A technician frees a plug-in optical module by pulling this handle, with other modules packed close on all sides. Take the module's nose face as x = 0, positive into the module, y from its centre and z from its heat-sink face.

The handle is fixed for good to two steel paddles, 0.3 thick, centred at y ±8.25, from x 0.8 back and from z −2.3 to 7.25. Each has six holes of 1.6. Up to x 7.5 the nose is 14.4 wide and runs from z −3.3 to 10; the handle slides 2 mm forward along it and must stay within that height and within 19 of width.

A cable plug 12.4 wide, or a dust plug 13.8 wide, enters the nose on the centre line at z 3.35 and must pass freely. At rest the handle may reach 43 mm in front. It bears 50 N, at up to 70 °C. 100,000 a year.

The handle has to flex when knocked yet not stretch away at 50 N, so I use TPU of Shore 60 D. It is moulded over the paddles, and the plastic that fills their twelve holes locks it without glue or rivets. Each filling shears at both faces of the steel: 50/(12·2·2.0) = 1.0 MPa.

Two straps, 14.7 apart inside, leave the way to the port open. They run low, from z −3.3 to −0.9, so that fingers reach the cable's plug. Each is 2.4 by about 1.8, which gives 25/(2.4·1.8) = 5.8 MPa, to be proved by a pull at 70 °C.

The straps join in a grip that ends 34.5 in front of the nose. It is 2.4 thick, with a hollow 0.5 deep and three ribs across the pull for the fingertip.

At the nose the sides rise to its full height and enclose the paddles. They stand 0.15 off the nose at each side and 0.2 off its step, so the handle slides freely.

The part in FreeCAD (millimetres):

```python
"""Pull tab."""

import math

import FreeCAD as App
import Part
from FreeCAD import Vector

WIDTH = 18.35
HEIGHT = 8.5
NOSE_TOP = 10
NOSE_BOTTOM = -3.3
STRIP, MID = 0.3, HEIGHT / 2
ARM_H = 6
ROOT_Y = 8.25
ARM_X = (0.8, 8.6)  # the straight root of the slider's arm
PADDLE_X, PADDLE_Z = 6.3, -2.3  # the steel reaches down into the line of the tab's straps
KEY_D, KEYS = 1.6, [(x, z) for x in (2.2, 4.9) for z in (-0.8, 2.5, 5.7)]  # holes that key the tab
TAB_X, ROOT_X, TAB_INNER = -34.5, (-0.1, 7.3), 7.35
GRIP_X, GRIP_Z, GRIP_SINK, WAVE_X = (-32, -24.8), -0.6, 0.5, (-22.5, -20.5)
TAB_T = 2.4
RIB, RIB_PITCH, RIB_X, DOT_D, DOT_Y = (0.6, 8.8), 2, -28.6, 2, 5.7
UP = Vector(0, 0, 1)


def loop(arcs):
    """Joins arcs into a closed wire with straight lines."""
    edges = []
    for arc, following in zip(arcs, arcs[1:] + arcs[:1]):
        edges += [arc, Part.makeLine(arc.Vertexes[-1].Point, following.Vertexes[0].Point)]
    return Part.Wire(edges)


def oblong(x0, x1, width, r, z):
    """A rounded rectangle from x0 to x1."""
    y = width / 2 - r
    corners = [(x1 - r, y), (x0 + r, y), (x0 + r, -y), (x1 - r, -y)]
    return loop([
        Part.makeCircle(r, Vector(cx, cy, z), UP, 90 * i, 90 * (i + 1))
        for i, (cx, cy) in enumerate(corners)
    ])


def rise(x0, x1, width, r, z0, z1, taper):
    """Raises an oblong from z0 to z1; a positive taper narrows it on the way."""
    d = (z1 - z0) * math.tan(math.radians(taper))
    bottom = oblong(x0, x1, width, r, z0)
    top = oblong(x0 + d, x1 - d, width - 2 * d, r - d, z1)
    return Part.makeLoft([bottom, top], True, True)


def make_rib(x, z, height, taper):
    """A round-ended rib across the tab, narrowing upwards."""
    r = RIB[0] / 2
    y = RIB[1] / 2 - r
    wires = []
    for h in (0, height):
        end_r = r - h * math.tan(math.radians(taper))
        wires.append(loop([
            Part.makeCircle(end_r, Vector(x, y, z + h), UP, 0, 180),
            Part.makeCircle(end_r, Vector(x, -y, z + h), UP, 180, 360),
        ]))
    return Part.makeLoft(wires, True, True)


def make_slider():
    """The roots of the slider's two arms, which the tab is moulded around."""
    y = ROOT_Y - STRIP / 2
    arm = Part.makeBox(ARM_X[1] - ARM_X[0], STRIP, ARM_H, Vector(ARM_X[0], y, MID - ARM_H / 2))
    paddle = Part.makeBox(PADDLE_X - ARM_X[0], STRIP, MID - PADDLE_Z, Vector(ARM_X[0], y, PADDLE_Z))
    keys = [Part.makeCylinder(KEY_D / 2, 2, Vector(x, ROOT_Y - 1, z), Vector(0, 1, 0)) for x, z in KEYS]
    side = arm.fuse(paddle).removeSplitter().cut(keys)
    return side.fuse(side.mirror(Vector(0, 0, 0), Vector(0, 1, 0)))


def tab_moulding():
    arm, web = NOSE_BOTTOM + TAB_T, GRIP_Z - GRIP_SINK
    top = [
        Vector(TAB_X - 1, 0, GRIP_Z),
        Vector(WAVE_X[0], 0, GRIP_Z),
        Vector(WAVE_X[1], 0, arm),
        Vector(-11, 0, arm),
    ]
    nose = [
        Vector(ROOT_X[0], 0, 1.5),
        Vector(ROOT_X[0] + 0.1, 0, NOSE_TOP),
        Vector(ROOT_X[1] - 0.1, 0, NOSE_TOP),
        Vector(ROOT_X[1], 0, MID),
        Vector(ROOT_X[1] - 0.1, 0, NOSE_BOTTOM),
        # the tab's face on the heat-sink side, from the root to the grip
        Vector(WAVE_X[1], 0, NOSE_BOTTOM),
        Vector(WAVE_X[0], 0, GRIP_Z - TAB_T),
        Vector(TAB_X - 1, 0, GRIP_Z - TAB_T),
        top[0],
    ]
    # the arc leaves the strap tangentially and climbs to the nose
    chord = nose[0] - top[-1]
    half = math.atan2(chord.z, chord.x)
    radius = chord.Length / (2 * math.sin(half))
    middle = top[-1] + Vector(radius * math.sin(half), 0, radius * (1 - math.cos(half)))
    sweep = Part.Arc(top[-1], middle, nose[0]).toShape()
    profile = Part.Wire(Part.makePolygon(top).Edges + [sweep] + Part.makePolygon(nose).Edges)
    profile.translate(Vector(0, -WIDTH, 0))
    tab = Part.Face(profile).extrude(Vector(0, 2 * WIDTH, 0))

    # the wave's bends, below and above
    for z0, z1, r in [(NOSE_BOTTOM, GRIP_Z - TAB_T, 6), (arm, GRIP_Z, 4.5)]:
        box = App.BoundBox(WAVE_X[0] - 0.1, -1, z0 - 0.1, WAVE_X[1] + 0.1, 1, z1 + 0.1)
        tab = tab.makeFillet(r, [e for e in tab.Edges if box.isInside(e.CenterOfMass)])

    tab = tab.common(rise(TAB_X, 20, WIDTH, 2, NOSE_BOTTOM, NOSE_TOP, 0.5))
    tab = tab.cut(rise(GRIP_X[1], 20, 2 * TAB_INNER, 1.5, NOSE_BOTTOM, NOSE_TOP, -0.5))

    # finger hollow with three ribs and two dots
    tab = tab.cut(rise(GRIP_X[0], GRIP_X[1] + 3, 2 * TAB_INNER - 0.1, 1.8, web, GRIP_Z + 1, -5))
    ribs = [make_rib(RIB_X + i * RIB_PITCH, web, 0.3, 15) for i in (-1, 0, 1)]
    dots = [Part.makeCylinder(DOT_D / 2, 0.3, Vector(RIB_X, y, web - 0.15)) for y in (DOT_Y, -DOT_Y)]
    return tab.fuse(ribs).cut(dots)


result = tab_moulding().cut(make_slider()).removeSplitter()
Part.show(result)
```
